This part hangs an unpowered leg exoskeleton on its waist corset. Datum: the hip axis on the part's outer face, X forward, Y up.

- At the origin, a 9.97 mm hip pin passes through. A spacer with a 21 mm foot clamps on the outer face, and a 20 mm washer with an M5 screw behind.
- At (-11.4, -14.6) stands a stop stud with a 12.9 mm foot and an M4 thread in its base. It is 19 mm long and must stand 17.5 mm proud of the outer face.
- The corset's anchor plate has M4 threads at (-46, 76), (-44, 93), (14, 77) and (13, 93).

The stud brings in 15 N m about the hip axis. The thigh link tilts in front, so nothing else may stand proud there. A shell post limits the height to Y = 110. Expect sweat and rain. We need 200 a year, and they should be light.

The plate has to carry 15 N m from the stud to four screws about 30 mm from their common centre: 15 / (4 × 0.030) = 125 N each. That is little. The plate is worked hardest between stud and pin: the stud is pushed with 15 / 0.0185 = 811 N, at most 17.5 mm above the outer face and so 20 mm above the plate's middle, which twists the plate by 811 × 0.020 = 16.2 N m. Over the 28 mm or so of full thickness there, the shear is 3 × 16 200 / (28 × 5²) = 69 MPa. Aluminium 7075-T6 yields in shear at about 290 MPa, so 5 mm of it will do. Laser cutting suits a flat outline at 200 a year; drilling and shallow milling follow from both faces. Bare 7075 pits in sweat, so the plate is anodised after that.

Two arms rise from the hip to the screw pairs, with three windows between and inside them to save mass. Three pockets in the back leave a 2 mm floor. They stay 11 mm or more from the hip axis, so the 20 mm washer keeps its full seat.

The pin's hole is 10 mm, with a lead-in. The stud stands in a 13 mm seat, 1.5 mm deep, which takes its side load and leaves 17.5 mm proud. Its M4 screw is countersunk from behind. The corset screws have 8 mm spot faces. All outline edges are bevelled by 0.8 mm.

The part in build123d (millimetres):

```python
"""Hip bracket."""

import math
from build123d import *

EDGE, LEAD_IN = 0.8, 0.4  # the bevel round the plate and its windows, and at the mouth of each seat
BRACKET_T = 5
CLEAR = {3: 3.4, 4: 4.5, 5: 5.5}
SUNK_HEAD = 2.24  # ISO 10642 head, in diameters
BRACKET_EDGE = [(-60, 49, 14), (-25, -17, 22), (-10, -26.5, 10), (22, -17.5, 10), (31, 2, 40), (36.5, 32, 100), (39, 59, 15), (22, 100, 10), (-52, 100, 10)]
BRACKET_WINDOWS = [[(-41, 26, 9), (-17, 27, 5), (-24, 84, 6), (-36, 84, 5.5), (-45, 50, 20)], [(12, 29, 8), (30, 29, 8), (29, 56, 12), (10, 68, 6)],
                   [(-11, 42, 5), (5, 42, 5), (4, 92, 5), (-18, 92, 6)]]  # the third lies under the pelvic shell
BRACKET_SCREWS = [(-46, 76), (-44, 93), (14, 77), (13, 93)]  # under the pelvic shell
BRACKET_SPOT = (8, 1)
BRACKET_RECESSES = [[(-27, -3, 3), (-11, -3, 3), (-11, 22, 3), (-28, 22, 3), (-36, 16, 3)], [(11, -16.5, 3), (20, -13.5, 4), (27, 3, 10), (30, 24, 3), (11, 24, 3)], [(-7, 12, 3), (7, 12, 3), (7, 38, 3), (-7, 38, 3)]]
BRACKET_RECESS_DEPTH = 3  # in its back
DIMPLE = (3, 2)
BRACKET_DIMPLES = [(-35, 21.5)]
BALL_BORE = 10
HIP_PILOT = 1.5
HIP_STOP_R = 18.5
HIP_STOP_ANGLE = 232
HIP_STOP_FOOT = (13, 2.5)
FLIP = Rot(180, 0, 0)


def polar(r, angle, x=0, y=0):
    return x + r * math.cos(math.radians(angle)), y + r * math.sin(math.radians(angle))


def turned(point, angle, about=(0, 0)):
    dx, dy = point[0] - about[0], point[1] - about[1]
    return polar(math.hypot(dx, dy), math.degrees(math.atan2(dy, dx)) + angle, *about)


def tangent(a, b):
    """The straight from one corner or drum to the next: start, end and heading."""
    ra, rb = (n[2] * n[3] if len(n) > 3 else 0 for n in (a, b))
    heading = math.degrees(math.atan2(b[1] - a[1], b[0] - a[0]) - math.asin((rb - ra) / math.dist(a[:2], b[:2])))
    return polar(ra, heading - 90, *a[:2]), polar(rb, heading - 90, *b[:2]), heading


def course(nodes, closed=True):
    """The straights and arcs of an outline, each as (start, end, centre or None, degrees turned)."""
    runs = [list(tangent(a, b)) for a, b in zip(nodes, nodes[1:] + nodes[:closed])]
    arcs = []
    for before, node, after in zip(runs, nodes[1:] + nodes[:1], runs[1:] + runs[:closed]):
        turn = (after[2] - before[2] + 180) % 360 - 180
        if len(node) > 3:
            arcs.append((node[:2], turn * node[3] % 360 * node[3]))
        else:
            reach = node[2] * math.tan(math.radians(abs(turn) / 2))
            before[1], after[0] = polar(-reach, before[2], *node[:2]), polar(reach, after[2], *node[:2])
            arcs.append((polar(math.copysign(node[2], turn), before[2] + 90, *before[1]), turn))
    steps = []
    for k, run in enumerate(runs):
        steps.append((run[0], run[1], None, 0))
        if k < len(arcs) and math.dist(run[1], arcs[k][0]) > 0:
            steps.append((run[1], runs[(k + 1) % len(runs)][0], *arcs[k]))
    return steps


def beside(steps, left):
    """The same course, that far to its left."""
    def moved(point, start, end, centre, turn):
        if not centre:
            return polar(left, math.degrees(math.atan2(end[1] - start[1], end[0] - start[0])) + 90, *point)
        share = 1 - left * math.copysign(1, turn) / math.dist(point, centre)
        return tuple(c + (p - c) * share for p, c in zip(point, centre))
    return [(moved(s[0], *s), moved(s[1], *s), *s[2:]) for s in steps]


def drawn(steps):
    return [Edge.make_three_point_arc(a, turned(a, turn / 2, centre), b) if centre else Edge.make_line(a, b) for a, b, centre, turn in steps]


def outline(nodes, inset=0):
    return Face(Wire(drawn(beside(course(nodes), inset))))


def pad(shape, z0, z1, mode=Mode.ADD, at=Location()):
    face = shape if isinstance(shape, (Face, Sketch)) else Face(Wire(drawn(shape))) if isinstance(shape[0][0], tuple) else outline(shape)
    extrude(at * Pos(0, 0, z0) * face, amount=z1 - z0, dir=Plane(at).z_dir, mode=mode)


def pocket(shape, z0, z1, at=Location()):
    pad(shape, z0, z1, Mode.SUBTRACT, at)


def posts(points, d, z0, z1, mode=Mode.ADD, at=Location()):
    with Locations(*[at * Pos(x, y, (z0 + z1) / 2) for x, y in points]):
        Cylinder(d / 2, abs(z1 - z0), mode=mode)


def holes(points, d, z0, z1, at=Location()):
    posts(points, d, z0, z1, Mode.SUBTRACT, at)


def countersinks(points, size, face, way, at=Location()):
    """For ISO 10642 heads, in the face at that height, which looks up (way 1) or down (-1)."""
    r = SUNK_HEAD * size / 2
    with Locations(*[at * Pos(x, y, face) * Rot(90 + 90 * way, 0, 0) for x, y in points]):
        Cone(r, size / 2, r - size / 2, align=(Align.CENTER, Align.CENTER, Align.MIN), mode=Mode.SUBTRACT)


def seats(points, d, depth, at=Location()):
    """Bores for the hip pin and the stop stud in the plate's outer face, each with its lead-in."""
    holes(points, d, 0, -depth, at)
    with Locations(*[at * Pos(x, y) * FLIP for x, y in points]):
        Cone(d / 2 + LEAD_IN, d / 2, LEAD_IN, align=(Align.CENTER, Align.CENTER, Align.MIN), mode=Mode.SUBTRACT)


def plate(edge, windows, thickness):
    """A windowed plate below Z = 0, bevelled on both faces."""
    with BuildPart() as blank:
        pad(edge, -thickness, 0)
        for window in windows:
            pocket(window, -thickness, 0)
        faces = blank.faces().sort_by(Axis.Z)
        chamfer(faces[0].edges() + faces[-1].edges(), EDGE)
    return blank.part


CENTRE = [(0, 0)]
HIP_STOP = polar(HIP_STOP_R, HIP_STOP_ANGLE)

with BuildPart() as bracket:
    add(plate(BRACKET_EDGE, BRACKET_WINDOWS, BRACKET_T))
    holes(BRACKET_SCREWS + [HIP_STOP], CLEAR[4], 0, -BRACKET_T)
    holes(BRACKET_SCREWS, BRACKET_SPOT[0], 0, -BRACKET_SPOT[1])
    seats(CENTRE, BALL_BORE, BRACKET_T)
    seats([HIP_STOP], HIP_STOP_FOOT[0], HIP_PILOT)
    countersinks([HIP_STOP], 4, -BRACKET_T, -1)
    holes(BRACKET_DIMPLES, DIMPLE[0], 0, -DIMPLE[1])
    for recess in BRACKET_RECESSES:
        pocket(recess, -BRACKET_T, BRACKET_RECESS_DEPTH - BRACKET_T)

result = bracket.part
```
